Live solder joints stand over the bare metal floor of a motor's rear cap, their tips 0.7 mm above it, and must never touch it, even when the plug is pushed. A push lowers the board and the tips by 0.25 mm, until the board lies on rails in the cap. Seen from the motor's axis, the floor is an octagon 37.8 mm across, with a 26.8 mm boss in the middle and four round pads of 8.5 mm on a 31 mm square, all with 0.5 mm fillets at the foot; on the joints' side a bay 12.7 mm wide runs out to 22.5 mm, and the outermost joints lie 20.7 mm out and 5 mm to either side. The piece is dropped in by hand or gripper, is shut in by the parts above it, sees about 24 V and warm dry air, and is needed 200,000 times a year.

With 24 V and 0.7 mm of height, a thin film is enough. PET of 0.2 mm leaves 0.5 mm under the joints, or 0.25 mm while the plug is pushed, and is stiff enough to drop in flat. A steel-rule die cuts it in one stroke.

The outline stays off the fillets, or the film would ride up on them towards the joints. The octagon is 36.4 mm across against 36.8 mm of flat floor, the bore is 28 mm round a boss that measures 27.8 mm with its fillet, and the notches are 9.6 mm round the pads.

A tongue 12.3 mm wide follows the bay to 21.9 mm from the axis. It reaches 1.2 mm past the centres of the outermost joints. The tongue and the notches also stop the ring from turning, so it needs no glue.

The part in build123d (millimetres):

```python
"""Insulating ring."""

from build123d import *

HOLE_SQUARE = 31
CAVITY_R = 2
LEDGE_R = 1.2
TRAY_W, TRAY_END = 13, 22.6  # room under the solder joints
POLES = 8
SHOE_BACK = 14.3
FILM_T, FILM_AF, FILM_BORE, FILM_NOTCH_D, FILM_PLAY = 0.2, 36.4, 28, 9.6, 0.7
POLE_PITCH = 360 / POLES
HALF_POLE = POLE_PITCH / 2
SCREW_XY = [(x * HOLE_SQUARE / 2, y * HOLE_SQUARE / 2) for x, y in ((1, 1), (-1, 1), (-1, -1), (1, -1))]


def octagon(across, corner):
    with BuildSketch() as shape:
        RegularPolygon(across / 2, POLES, major_radius=False, rotation=HALF_POLE)
        fillet(shape.vertices(), corner)
    return shape.sketch


with BuildPart() as film:
    with BuildSketch():
        add(octagon(FILM_AF, CAVITY_R))
        with Locations((FILM_PLAY - TRAY_END, 0)):
            RectangleRounded(TRAY_END - SHOE_BACK, TRAY_W - FILM_PLAY, LEDGE_R, align=(Align.MIN, Align.CENTER))
        Circle(FILM_BORE / 2, mode=Mode.SUBTRACT)
        with Locations(*SCREW_XY):
            Circle(FILM_NOTCH_D / 2, mode=Mode.SUBTRACT)
    extrude(amount=FILM_T)

result = film.part
```
